Hollow motor shaft of a robot joint. Heights z run rearward from the joint's front face.

- A separate 15.875 mm tube passes through it, turning at another speed.
- Shaft seals: 20 mm lip at z 2.5 to 6.5, 25 mm lip at z 20 to 24.
- Gear input: 23 mm bore with 21.5 mm flats, z 7.6 to 15.5, bonded without wobble.
- Ball bearings, 25 mm bore: z 26 to 33 and z 60.5 to 67.5. The rear one takes thrust both ways, held by a 1.2 mm circlip.
- Rotor: 28 mm bore, z 41 to 57, bonded, fitted from the rear.
- Brake disc: the same flatted bore, z 76.5 to 81.5; must slide.
- Encoder ring: 21 mm bore from z 83. Its magnet, with a 20 mm hole, starts at z 86.2 and must be free to move 0.5 mm forward.
- 1.5 Nm peak, 3,030 rpm; greased at the front.
- 1,800 a year.

The tube fixes the inside: a 17 mm bore clears it by 0.56 mm all round. Torque hardly matters. Treating the flatted section as a 21.35 mm tube, 1.5 Nm causes about 1.3 MPa. Seal wear and bearing fits decide, so the shaft is quenched and tempered 42CrMo4, turned from bar.

Diameters rise from both ends to the middle, so every part slides on from its own side. The rotor stops against a 32 mm collar at z 39 to 41. Shoulders at z 33 and 60.5 locate the bearings, and a groove 1.3 mm wide takes the circlip.

The nose, gear seat and both journals are ground in one holding, which keeps the gear input true to the bearings. Its seat has only 0.02 mm of play. The milled flats are 21.35 mm across, loose enough for the brake disc to slide. The shaft ends at z 85.7, leaving the encoder ring its 0.5 mm.

The part in CadQuery (millimetres):

```python
"""Large motor shaft."""

import math
import cadquery as cq

PLAY = 0.03  # H7/g6 spigots, off the shaft
JOURNAL = 0.01  # k5 on the shaft, G6 in the seats
BOND = 0.06  # adhesive gap on the diameter
FLATS_PLAY = 0.15  # off the motor shaft's flats; in the wave generator, the retaining compound fills it
CAM_PLAY = 0.02  # the wave generator's ground seat, with retaining compound
DISC_PLAY = 0.05  # the brake disc slides on its seat
LEAD_IN = 0.4
PILOT = 3
PLATE = 4.5
SNAP_GROOVE = 1.3
SNAP_DEPTH = 0.4
FLOAT = 0.8  # from the brake disc and from each encoder ring to the shoulder under it
RING_HEIGHT = 4.2
READER = 0.9
AIR_GAP = 0.4
RING_MAGNET, RING_WAY = 1, 0.5  # thickness of a ring's magnet; free way between the motor ring's magnet and the shaft's end, for setting the air gap

gear_foot, gear_width = 4, 28.5
ring_width, adapter = 10, 4
end_turn, deck = 4, 63
shaft_bore, hub_seat, flats, rotor_seat, collar, tail = 17, 23, 21.5, 28, 32, 21
bearing, nose_seal = ("6805", 25, 37, 7), (20, 26, 4)
brake_height = 15

pilot_top = gear_foot + PILOT
nose_foot = pilot_top - nose_seal[2]
cam_top = gear_foot + ring_width + 1.5
gear_top = gear_foot + gear_width
shoulder = gear_top + adapter
front_top = gear_top + 0.5
stack_foot = shoulder + 0.5 + end_turn
plate_top = deck + PLATE
rear_foot = plate_top - bearing[3]  # the rear bearing locates the shaft: it is shut in between the plate's lip and the brake
brake_top = plate_top + brake_height
disc_foot = brake_top - 6
encoder_post = brake_height + 6
encoder_board = plate_top + encoder_post
motor_ring = encoder_board - READER - AIR_GAP - RING_HEIGHT  # one ring faces each side of the encoder board
tail_foot, tail_top = motor_ring - FLOAT, motor_ring + RING_HEIGHT - RING_MAGNET - RING_WAY


def broken(profile):
    """Corners (diameter, z) of a turned profile; a third number breaks that corner by so much."""
    points = []
    for k, (d, z, *edge) in enumerate(profile):
        for to in (profile[k - 1], profile[(k + 1) % len(profile)]) if edge else ():
            share = edge[0] / math.hypot((to[0] - d) / 2, to[1] - z)
            points.append((d + (to[0] - d) * share, z + (to[1] - z) * share))
        if not edge:
            points.append((d, z))
    return points


nose, cam, journal = nose_seal[0], hub_seat - CAM_PLAY, bearing[1] + JOURNAL
rotor, hub = rotor_seat - BOND, hub_seat - DISC_PLAY
root = bearing[1] - 2 * SNAP_DEPTH
snap_groove = [(journal, plate_top), (root, plate_top), (root, plate_top + SNAP_GROOVE), (journal, plate_top + SNAP_GROOVE)]
shaft_profile = [
    (shaft_bore, nose_foot), (nose, nose_foot, LEAD_IN), (nose, pilot_top), (cam, pilot_top, 0.3), (cam, cam_top), (journal, cam_top, LEAD_IN),
    (journal, front_top), (rotor, front_top), (rotor, stack_foot - 2), (collar, stack_foot - 2), (collar, stack_foot), (rotor, stack_foot),
    (rotor, rear_foot, 0.3), (journal, rear_foot), *snap_groove, (journal, disc_foot - FLOAT, LEAD_IN), (hub, disc_foot - FLOAT), (hub, tail_foot, 0.3),
    (tail - PLAY, tail_foot), (tail - PLAY, tail_top, 0.3), (shaft_bore, tail_top)]

# From and to of the two pairs of flats, for wave generator and brake disc.
shaft_flats = (pilot_top, cam_top), (disc_foot - FLOAT, tail_foot)

shaft = (
    cq.Workplane("XZ")
    .polyline([(d / 2, z) for d, z in broken(shaft_profile)])
    .close()
    .revolve(360, (0, 0), (0, 1))
)
for foot, top in shaft_flats:
    shaft = shaft.cut(
        cq.Workplane("XY", origin=(0, 0, foot))
        .rarray(1, flats - FLATS_PLAY + 5, 1, 2)
        .rect(collar, 5)
        .extrude(top - foot)
    )

result = shaft
```
